A toy quadcopter shaped like a helicopter needs a see-through cockpit cover that also closes the top of its tail boom; 100,000 are needed a year. From a datum on the floor midway between the side rotors (x forward, z up), it sits on a crowned deck (z = 58 at x = -44, 59.5 at x = 9, 54 at x = 29) and on a level chin rim at z = 36.9, 50 mm wide at x = 45 and closing at x = 74.6; the body offers 1.8 mm holes at (48, ±20.5), passages for 1.4 mm tapping screws from below at (67, ±12) and (-6.1, 0), the last of them under a round pocket 3.8 mm wide with its floor at z = 56.6, and an open pocket at x = -47.4, 4.1 mm wide, where a loose nut reaching z = 49 must be kept down. Wire loops rise to z = 52 between x = 17 and 33, a 55 mm rotor at (57.6, 0) draws its air from beneath the cover and through the gap that the body leaves open round the chin (about 700 mm² seen from above), and the 65 g aircraft may fall 2 m onto its back.

The cover has to show the cockpit, help to feed a rotor and take a fall of 1.3 J. I mould it in smoked clear ABS, with cavity and core both polished, as a domed shell with a 0.9 mm wall.

Two 1.6 mm pegs enter the holes at x = 48 and set its place. Three screws hold it, in 3.2 mm bosses that leave about 1 mm round each pilot hole. The rear boss is far from the pegs, so its 0.3 mm of play all round in the pocket, and the body's slot for the screw below, have to absorb any difference in length.

At the tail a blade 1.1 x 3.6 mm reaches down into the pocket to z = 49.5. It stops less than a millimetre above the nut, which therefore can't climb out.

Above the rotor I open 67 hexagons, 2.35 mm across flats, about 320 mm² in all. That is only 13% of the rotor's disc of 2376 mm², too little to feed it alone, so the gap round the chin has to bring most of the air and must stay clear. Seen from above, the two together are still under half the disc: the first aircraft must show that this rotor lifts its quarter of the weight with the cover on. The webs between the hexagons are at least 1.1 mm wide so that they fill. The scoop with its splitter, the spine rib and the flank beads shape the outside.

The model, in CadQuery:

```python
"""Canopy."""

import math
import cadquery as cq

WALL = 0.9  # the least that ABS fills
DRAFT, WALL_DRAFT = 1, 0.6  # the smaller on tall free walls and in screw holes
FAR = 150
SCREW_L = 5
PILOT_D = 1.05
DEEP_PILOT = 5.8
PEG_D = 1.6
NUT = (4, 1.6)
DOOR_SCREW_X, DOOR_SCREW_LEAN = -49.7, 15
NUT_SEAT = 8
NUT_KEEPER = (1.1, 3.6)
NUT_KEEPER_FOOT = 49.5
NUT_X = DOOR_SCREW_X + (NUT_SEAT + NUT[1] / 2) * math.sin(math.radians(DOOR_SCREW_LEAN))
CREASE_Z = 40
ROOF_Z = 60.5
DECK = [(-70, 57.8), (-57, 57.9), (-44, 58.1), (-30, 58.4), (-14, 58.9), (0, 59.3), (9, 59.5), (16, 59.1), (23, 57.4), (29, 54.1), (36.5, 48.5), (47, 40.5),
        (57, 33.3), (64, 27.8), (69, 24.3), (74, 22), (80, 20), (88, 17.1), (100, 12.4)]
DECK_Y = 36
DECK_CROWN = 6
CHIN = [(45.5, 25.2), (50.5, 24.5), (55, 23.3), (60, 21.7), (65, 19.7), (70, 16.8), (73, 12), (74.3, 6), (74.6, 0)]
CHIN_TOP = 36.9
SPIDER_FOOT = 34.6
CANOPY_SCREW, CANOPY_PEG, CANOPY_SEAT, SPINE_SCREW_X, SPINE_SEAT = (67, 12), (48, 20.5), 35.1, -6.1, 55.6
CANOPY_BOSS_D = 3.2  # 1 mm round a pilot hole
CANOPY = [(-47, 54, 4.6, -53.1, 55.6, 0.6, 0.96), (-46, 54.5, 5.4, -50.4, 58.6, 0.6, 0.96), (-43, 55, 6.2, -44.7, 59.8, 0.56, 0.96), (-36, 55, 7, -36, 60.3, 0.52, 0.96),
          (-24, 55, 8.5, -24, 61, 0.52, 0.95), (-8, 55, 10.8, -8, 61.7, 0.53, 0.95), (8, 54, 13.6, 8, 62.4, 0.56, 0.95), (19, 50, 17.7, 20, 62.2, 0.61, 0.94),
          (28, 43, 21.4, 32, 60.6, 0.68, 0.92), (35, 36, 24.5, 44, 57.7, 0.75, 0.91), (40, 32.5, 25.8, 56, 52.8, 0.88, 0.9), (43, 31, 25.8, 66.3, 47.7, 1.1, 0.88),
          (45, 30.3, 25.8, 72.5, 43.5, 1.3, 0.84), (46.3, 29.8, 25.9, 74.5, 37.6, 1.4, 0.81), (47, 29.3, 26.1, 75, 32.5, 1.42, 0.81)]
CANOPY_WALL, RIM_LAND = WALL, 0.8
SCOOP_FLOOR = [(10, 55, 13.5, 10, 60.5, 1, 1), (19.5, 50, 17.3, 20, 60.9, 0.78, 0.96), (28, 43, 21, 32, 60.2, 0.66, 0.9), (35, 36, 24.8, 44, 58.6, 0.8, 0.92)]
SCOOP = [(13.9, 0), (14.3, 4.5), (15.8, 7.7), (19, 9.4), (28, 12), (38, 14.3)]
SPLITTER_W = 1
SPINE_RIB = [(-44, 63), (13.7, 62.9)]
SPINE_RIB_TOP, SPINE_RIB_FOOT, SPINE_RIB_H = 1.2, 4.2, 4
BEAD, BEAD_W, BEAD_H = [(33, 13.4), (56, 19.1)], 1.5, 0.35
HEX_FLATS, HEX_PITCH, HEX_COLUMN, HEX_X, DIMPLE_DEPTH = 2.35, 3.55, 3, 33.5, 0.2  # webs wide enough to fill
HONEYCOMB = {0: (0, 8), 1: (0.5, 8.5), 2: (0, 8), 3: (1.5, 7.5), 4: (4, 7)}  # column: first and last row
DIMPLES = [(0, 9), (1, -0.5), (1, 9.5), (2, 9), (3, 8.5), (4, 3), (4, 8)]
CELL_SIZE = (33, 8, 17)
CELL_Z = 39.6


def lean(height, angle=DRAFT):
    return abs(height) * math.tan(math.radians(angle))


def both(*points):
    """The points and their twins across the centre plane."""
    return [(x, side * y) for x, y in points for side in (1, -1)]


def pin(at, d, z0, z1, draft=DRAFT):
    """A round boss or hole, d across at z0, that widens toward z1."""
    return cq.Solid.makeCone(d / 2, d / 2 + lean(z1 - z0, draft), abs(z1 - z0), cq.Vector(*at, z0), cq.Vector(0, 0, z1 - z0))


def brick(x0, x1, y0, y1, z0, z1):
    """A block between these limits."""
    return cq.Workplane("XY").box(x1 - x0, y1 - y0, z1 - z0, centered=False).translate((x0, y0, z0))


def pilot(at, floor, mouth):
    """The cored hole for a tapping screw."""
    return pin(at, PILOT_D, floor, mouth, WALL_DRAFT)


def shifted(points, by):
    """A line of points moved to its right."""
    ways = [(cq.Vector(*points[min(k + 1, len(points) - 1)]) - cq.Vector(*points[max(k - 1, 0)])).normalized() for k in range(len(points))]
    return [(x + by * way.y, y - by * way.x) for (x, y), way in zip(points, ways)]


def round_the_nose(half):
    return [*half, *[(x, -y) for x, y in half[-2::-1]]]


def arch(row, crown, inset):
    """One section of the canopy or of the scoop's floor."""
    xb, zb, half, _, _, top, flank = row
    base, rise, half = cq.Vector(xb, 0, zb), cq.Vector(crown[0] - xb, 0, crown[1] - zb), half - inset * 1.1
    left = [base + rise * h + cq.Vector(0, half * w, 0) for w, h in ((1, 0), (flank, 0.55), (top, 1.325))]
    points = [*left, *[cq.Vector(p.x, -p.y, p.z) for p in left[::-1]]]
    return cq.Wire.assembleEdges([cq.Edge.makeBezier(points), cq.Edge.makeLine(points[-1], points[0])])


def eased(rows, count=26):
    """More rows, on smooth curves through the given ones."""
    ends = [[2 * a - b for a, b in zip(*pair)] for pair in (rows[:2], rows[:-3:-1])]
    padded, split = [ends[0], *rows, ends[1]], math.ceil(count / (len(rows) - 1))
    between = lambda t, a, b, c, d: b + t * (c - a + t * (2 * a - 5 * b + 4 * c - d + t * (3 * b - a - 3 * c + d))) / 2
    return [[between(k / split, *four) for four in zip(*padded[i:i + 4])] for i in range(len(rows) - 1) for k in range(split)] + [rows[-1]]


def dome(rows, inset=0):
    rows = eased(rows)
    crowns = shifted([row[3:5] for row in rows], inset)
    return cq.Workplane(obj=cq.Solid.makeLoft([arch(row, crown, inset) for row, crown in zip(rows, crowns)]))


def under_line(points, place, floor):
    """A smooth side profile, closed below; place turns its two coordinates into a point."""
    curve = cq.Edge.makeSpline([place(*p) for p in points])
    corners = [curve.endPoint(), place(points[-1][0], floor), place(points[0][0], floor), curve.startPoint()]
    return cq.Wire.assembleEdges([curve, *[cq.Edge.makeLine(a, b) for a, b in zip(corners, corners[1:])]])


def under_deck():
    """All below the crowned top of the fuselage."""
    return cq.Workplane(obj=cq.Solid.makeLoft(
        [under_line(DECK, lambda x, z: cq.Vector(x, side * DECK_Y, z - abs(side) * DECK_CROWN), -10) for side in (-1, 0, 1)]))


def scoop(grow=0):
    """The recess ahead of the spine."""
    plan = shifted(round_the_nose(SCOOP[::-1]), grow)
    return (
        cq.Workplane("XY", origin=(0, 0, CREASE_Z + 10))
        .moveTo(*plan[0])
        .spline(plan[1:], includeCurrent=True)
        .close()
        .extrude(20)
        .cut(dome(SCOOP_FLOOR, grow))
    )


def canopy_room(inset):
    return dome(CANOPY, inset).cut(scoop(inset))


def canopy_seat(lift=0):
    """All below the canopy's rim."""
    return under_deck().union(brick(CHIN[0][0] - 20, FAR, -DECK_Y + 1, DECK_Y - 1, 0, CHIN_TOP)).translate((0, 0, lift))


def honeycomb(cells):
    centres = sorted({(HEX_X + row * HEX_PITCH, side * column * HEX_COLUMN) for column, row in cells for side in (1, -1)})
    return (
        cq.Workplane("XY", origin=(0, 0, CHIN_TOP))
        .pushPoints(centres)
        .polygon(6, HEX_FLATS, circumscribed=True)
        .extrude(ROOF_Z - CHIN_TOP + 3)
    )


def rib_section(x, z):
    return (
        cq.Workplane("YZ", origin=(x, 0, 0))
        .moveTo(-SPINE_RIB_FOOT / 2, z - SPINE_RIB_H)
        .lineTo(SPINE_RIB_FOOT / 2, z - SPINE_RIB_H)
        .sagittaArc((SPINE_RIB_TOP / 2, z - 0.3), 0.3)
        .threePointArc((0, z), (-SPINE_RIB_TOP / 2, z - 0.3))
        .sagittaArc((-SPINE_RIB_FOOT / 2, z - SPINE_RIB_H), 0.3)
        .close()
        .val()
    )


def make_canopy():
    (xa, ya), (xb, yb) = BEAD
    beads = (
        cq.Workplane("XY", origin=(0, 0, CHIN_TOP))
        .pushPoints([((xa + xb) / 2, (ya + yb) / 2)])
        .slot2D(math.hypot(xb - xa, yb - ya) + BEAD_W, BEAD_W, math.degrees(math.atan2(yb - ya, xb - xa)))
        .extrude(ROOF_Z - CHIN_TOP)
        .mirror("XZ", union=True)
        .intersect(dome(CANOPY, -BEAD_H))
    )

    rib = cq.Workplane(obj=cq.Solid.makeLoft([rib_section(x, z) for x, z in SPINE_RIB]))

    length, width = NUT_KEEPER  # keeps the loose nut down in its pocket, and the spine's tip in line
    more = 2 * lean(ROOF_Z - NUT_KEEPER_FOOT, WALL_DRAFT)
    keeper = (
        cq.Workplane("XY", origin=(NUT_X, 0, NUT_KEEPER_FOOT))
        .rect(length, width)
        .workplane(offset=ROOF_Z - NUT_KEEPER_FOOT)
        .rect(length + more, width + more)
        .loft(ruled=True)
    )
    posts = [pin(twin, d, CHIN_TOP, ROOF_Z) for at, d in ((CANOPY_SCREW, CANOPY_BOSS_D), (CANOPY_PEG, PEG_D + 0.6)) for twin in both(at)]
    pegs = (
        cq.Workplane("XY", origin=(0, 0, CANOPY_SEAT + 0.1))
        .pushPoints(both(CANOPY_PEG))
        .circle(PEG_D / 2)
        .extrude(CHIN_TOP + 1 - (CANOPY_SEAT + 0.1))
    )
    bosses = (
        keeper.union(cq.Workplane("XY").newObject(posts))
        .intersect(dome(CANOPY, CANOPY_WALL / 2).union(brick(-FAR, NUT_X + length, -width, width, 0, CELL_Z + CELL_SIZE[2] + 1)))
        .union(pegs)
        .union(pin((SPINE_SCREW_X, 0), CANOPY_BOSS_D, SPINE_SEAT + 1, ROOF_Z + 0.8))
    )

    canopy = dome(CANOPY).cut(canopy_seat(RIM_LAND))
    rims = sorted(canopy.faces().vals(), key=lambda face: face.Area())[:-1]
    lands = [cq.Solid.extrudeLinear(rim, cq.Vector(0, 0, -RIM_LAND)) for rim in rims]
    pilots = [pilot(at, CHIN_TOP + DEEP_PILOT, SPIDER_FOOT) for at in both(CANOPY_SCREW)]
    pilots += [pilot((SPINE_SCREW_X, 0), SPINE_SEAT + SCREW_L + 0.6, SPINE_SEAT)]
    cells = [(column, first + k) for column, (first, last) in HONEYCOMB.items() for k in range(int(last - first) + 1)]
    return (
        canopy.union(cq.Workplane("XY").newObject(lands))
        .cut(scoop().cut(brick(0, FAR, -SPLITTER_W / 2, SPLITTER_W / 2, 0, FAR)))
        .union(rib.cut(canopy_seat(0.1)))
        .union(beads)
        .cut(canopy_room(CANOPY_WALL).intersect(brick(NUT_X + 2 * NUT_KEEPER[0], FAR, -FAR, FAR, 0, FAR)))
        .union(bosses)
        .cut(cq.Workplane("XY").newObject(pilots))
        .cut(honeycomb(DIMPLES).cut(dome(CANOPY, DIMPLE_DEPTH)))
        .cut(honeycomb(cells))
    )


result = make_canopy()
```
